A robot carriage pulls itself along a rack. The motor and gearbox must hang under the carriage plate, square to the track. Sizes are from the gearbox's axis.

- Gearbox: 115 mm square face, 110 mm spigot 4 mm long, four M8 threads on a 130 mm circle.
- The rack's pitch line is 48 mm above the axis. The teeth push 2.7 kN either way along the track and 1.0 kN down.
- The carriage's flat underside is 149 mm above the axis when the mesh is right. Backlash must be settable to 0.1–0.2 mm, and the thrust must not shift it.
- The robot's base covers the carriage for 118 mm to each side. With the robot in place, the drive must unscrew from above and come off downward.
- An 18-tooth, module 2 greasing gear on an M8 stud must also mesh with the rack. Its cartridge, 52 mm across with an M8 stud, goes on the gearbox's side.
- 100 a year.

Setting the backlash means moving the whole drive up or down while the thrust stays held. So the bracket is a 20 mm plate standing on edge, with two 8 mm dowels in its top edge, 200 mm apart. They take the thrust and guide the plate. The top edge stops 148 mm above the axis, which leaves a nominal 1 mm for shims.

The plate spreads into wings 344 mm wide at the top. Their four M10 threads, at 135 and 160 mm to each side, lie outside the robot's base and can be reached from above. Lower down it narrows to 150 mm.

The greasing gear's stud sits 30 mm above the axis, because its pitch radius is 18 mm, and 66 mm to the side, where it clears the drive pinion. The cartridge's thread is above the gearbox.

S235 is laser-cut from 25 mm plate, with stock left on the top edge and in the bore. The faces are milled to 20 mm, because the gearbox would not sit square on a rolled one. Edge and bore are then milled square to them, and the 110 mm bore is ground to centre the gearbox.

The model, in CadQuery:

```python
"""Drive bracket, drawn lying flat: the origin is on the gearbox's axis, in the face that the gearbox bolts to; y points up, and z toward the pinion."""

import math
import cadquery as cq

CARRIAGE_TOP = 78  # this and RACK_PITCH_Z are heights from the top of the beam that carries the rack
PITCH = {3: 0.5, 4: 0.7, 5: 0.8, 6: 1, 8: 1.25, 10: 1.5, 12: 1.75, 16: 2, 20: 2.5}
CORE = {3: 2.5, 4: 3.3, 5: 4.2, 6: 5, 8: 6.8, 10: 8.5, 12: 10.2, 16: 14, 20: 17.5}
CLEAR = {3: 3.4, 4: 4.5, 5: 5.5, 6: 6.6, 8: 9, 10: 11, 12: 13.5, 16: 18, 20: 22}
DRILL_POINT = 140


def point_of(d, angle=DRILL_POINT):
    return d / 2 / math.tan(math.radians(angle / 2))


def blind_hole(d, depth, core, deep):
    """A hole down along -y from the origin; the core drill goes first, and its full diameter runs to `deep`."""
    return (
        cq.Workplane("XY")
        .polyline([(0, 0), (d / 2, 0), (d / 2, -depth), (core / 2, -depth), (core / 2, -deep), (0, -deep - point_of(core))])
        .close()
        .revolve(360, (0, 0, 0), (0, 1, 0))
    )


RACK_MODULE = 2
RACK_PITCH_Z = -47
CARRIAGE_T = 24
PINION_TEETH = 48
DRIVE_Z = RACK_PITCH_Z - RACK_MODULE * PINION_TEETH / 2 - CARRIAGE_TOP
BRACKET_T = 20
BRACKET_HALF = 75
GEARBOX_PILOT = 110
GEARBOX_CIRCLE = 130
BRACKET_WING, BRACKET_SCREW_X = 172, (-160, -135, 135, 160)  # beside the base, so that the drive comes off under the standing arm
BRACKET_DOWEL_X = (-100, 100)  # take the thrust, and guide the bracket up and down
SHIM_T = 1
BRACKET_TOP = -CARRIAGE_T - SHIM_T - DRIVE_Z
FELT_TEETH = 18
FELT_X = 66
FELT_AT = (FELT_X, RACK_MODULE * (PINION_TEETH - FELT_TEETH) / 2)
LUBRICATOR_AT = (45, 100)
# corners (x, y, radius)
BRACKET_SIDE = [(BRACKET_HALF, -72, 30), (BRACKET_HALF, BRACKET_TOP - 40, 20), (BRACKET_WING, BRACKET_TOP - 30, 5), (BRACKET_WING, BRACKET_TOP, 0)]
BRACKET_OUTLINE = [(x, y) for x, y, _ in BRACKET_SIDE] + [(-x, y) for x, y, _ in reversed(BRACKET_SIDE)]

bracket = cq.Workplane("XY").polyline(BRACKET_OUTLINE).close().extrude(BRACKET_T)
for _, y, radius in BRACKET_SIDE:
    if radius:
        bracket = bracket.edges("|Z").filter(lambda e: abs(e.Center().y - y) < 0.01).fillet(radius)

# gearbox seat, with a lead at the face that the gearbox bolts to
bracket = bracket.faces(">Z").workplane(origin=(0, 0, BRACKET_T)).hole(GEARBOX_PILOT)
bracket = bracket.faces("<Z").edges(cq.selectors.RadiusNthSelector(-1)).chamfer(0.8)

# gearbox screws
bracket = (
    bracket.faces(">Z")
    .workplane(origin=(0, 0, BRACKET_T))
    .polarArray(GEARBOX_CIRCLE / 2, 45, 360, 4)
    .hole(CLEAR[8])
)

# greasing, M8
bracket = (
    bracket.faces(">Z")
    .workplane(origin=(0, 0, BRACKET_T))
    .pushPoints([FELT_AT, LUBRICATOR_AT])
    .hole(8)
)

# carriage screws, M10
screw_hole = blind_hole(10, 20, CORE[10], 20 + 3 * PITCH[10])
for x in BRACKET_SCREW_X:
    bracket = bracket.cut(screw_hole.translate((x, BRACKET_TOP, BRACKET_T / 2)))

# dowels, reamed
dowel_hole = blind_hole(7.98, 15, 7.98 - 0.2, 15 + 1.5)
for x in BRACKET_DOWEL_X:
    bracket = bracket.cut(dowel_hole.translate((x, BRACKET_TOP, BRACKET_T / 2)))

result = bracket
```
